In a small fan motor, one tube holds both bearings and the stator and stands in a plastic base moulded round its foot. Heights run from the foot, z = 0, along the axis.

- Bearings: two, 4 x 9 x 4 mm, at z = 2.2 to 6.2 and 14 to 18. A spring presses their inner rings toward each other with 5 N. Outer rings have faces from 7.6 to 9 mm diameter. The bearings must keep their internal play.
- Stator: bore 11 H8, 7 mm long, resting at z = 11; it must be true to the bearings.
- Base: plastic from z = 0 to 3.8; the tube must not pull out, nor turn under the stator's torque.
- Circuit board: 13 mm hole round the tube at z = 4.3 to 5.3.
- Rotor: a 9 mm hub turns above z = 21.5; a 4.8 mm clip turns inside the foot at z = 1.8.
- 250 rev/s; 200,000 a year.

True seats matter most here, so the tube is turned from bar in free-cutting brass C360, with both bearing seats bored in the chucking that cuts the stator's seat.

The bearing seats are 9.02 mm and the rings are bonded in, since a press fit would squeeze out their play. Between them a land with an 8 mm bore gives each outer ring a 0.5 mm shoulder against the spring's 5 N and stays clear of the inner rings.

Outside, the tube is 12.5 mm, which passes the board's 13 mm hole. At z = 11 it steps down to 10.98 mm, and that step seats the stator. The stator is bonded too: only 0.98 mm of wall lies over the upper bearing, and a press fit there would close its seat.

A groove 1.1 mm wide and 0.4 mm deep, from z = 1.2, fills with plastic and keeps the foot from pulling out. Being round, it does not keep the tube from turning, so the foot has a straight knurl from z = 0 to 1.2, whose teeth the plastic fills too: 78 teeth of 0.5 mm pitch, 0.2 mm deep, with their crests at 12.5 mm. It is rolled before the seats are bored, so that its pressure does not spoil them. The tube ends at z = 19, 2.5 mm under the turning hub. Chamfers of 0.3 mm lead the bearings in.

The part in FreeCAD (millimetres):

```python
"""Bearing tube."""

import FreeCAD as App
import Part
from FreeCAD import Vector

BEARING_D = 9
BEARING_W = 4
BEARING_Z = (2.2, 14)
BEARING_SEAT = BEARING_D + 0.02  # the outer rings are bonded against their shoulders, and keep their play
TUBE_D, TUBE_LAND_D, TUBE_H, STATOR_BORE = 12.5, 8, 19, 11
TUBE_SEAT_D = STATOR_BORE - 0.02  # bonded, since a press fit would close the bearing seat under it
ANCHOR_Z, ANCHOR_W, ANCHOR_DEPTH = 1.2, 1.1, 0.4
KNURL_TEETH, KNURL_DEPTH = 78, 0.2  # straight, 0.5 pitch; rolled before the bearing seats are bored
CORE_Z = 11
CHAMFER = 0.3


def turned(points):
    """A solid of revolution about z from (r, z) corners."""
    profile = Part.makePolygon([Vector(r, 0, z) for r, z in points + points[:1]])
    return Part.Face(profile).revolve(Vector(0, 0, 0), Vector(0, 0, 1), 360)


def make_tube_outside():
    """The groove keeps the tube from pulling out of the base, and the knurl from turning in it. The stator sits on the shoulder."""
    r, seat, groove = TUBE_D / 2, TUBE_SEAT_D / 2, TUBE_D / 2 - ANCHOR_DEPTH
    square = Part.makePolygon([Vector(r + KNURL_DEPTH, 0, 0), Vector(r, KNURL_DEPTH, 0), Vector(r - KNURL_DEPTH, 0, 0),
                               Vector(r, -KNURL_DEPTH, 0), Vector(r + KNURL_DEPTH, 0, 0)])
    notch = Part.Face(square).extrude(Vector(0, 0, ANCHOR_Z))
    knurl = [notch.rotated(Vector(0, 0, 0), Vector(0, 0, 1), i * 360 / KNURL_TEETH) for i in range(KNURL_TEETH)]
    return turned([(0, 0), (r, 0), (r, ANCHOR_Z), (groove, ANCHOR_Z), (groove, ANCHOR_Z + ANCHOR_W), (r, ANCHOR_Z + ANCHOR_W),
                   (r, CORE_Z), (seat, CORE_Z), (seat, TUBE_H - CHAMFER), (seat - CHAMFER, TUBE_H), (0, TUBE_H)]).cut(knurl)


seat, land, low, high = BEARING_SEAT / 2, TUBE_LAND_D / 2, BEARING_Z[0] + BEARING_W, BEARING_Z[1]
bore = turned([(0, 0), (seat + CHAMFER, 0), (seat, CHAMFER), (seat, low), (land, low), (land, high), (seat, high),
               (seat, TUBE_H - CHAMFER), (seat + CHAMFER, TUBE_H), (0, TUBE_H)])

result = make_tube_outside().cut(bore)
Part.show(result)
```
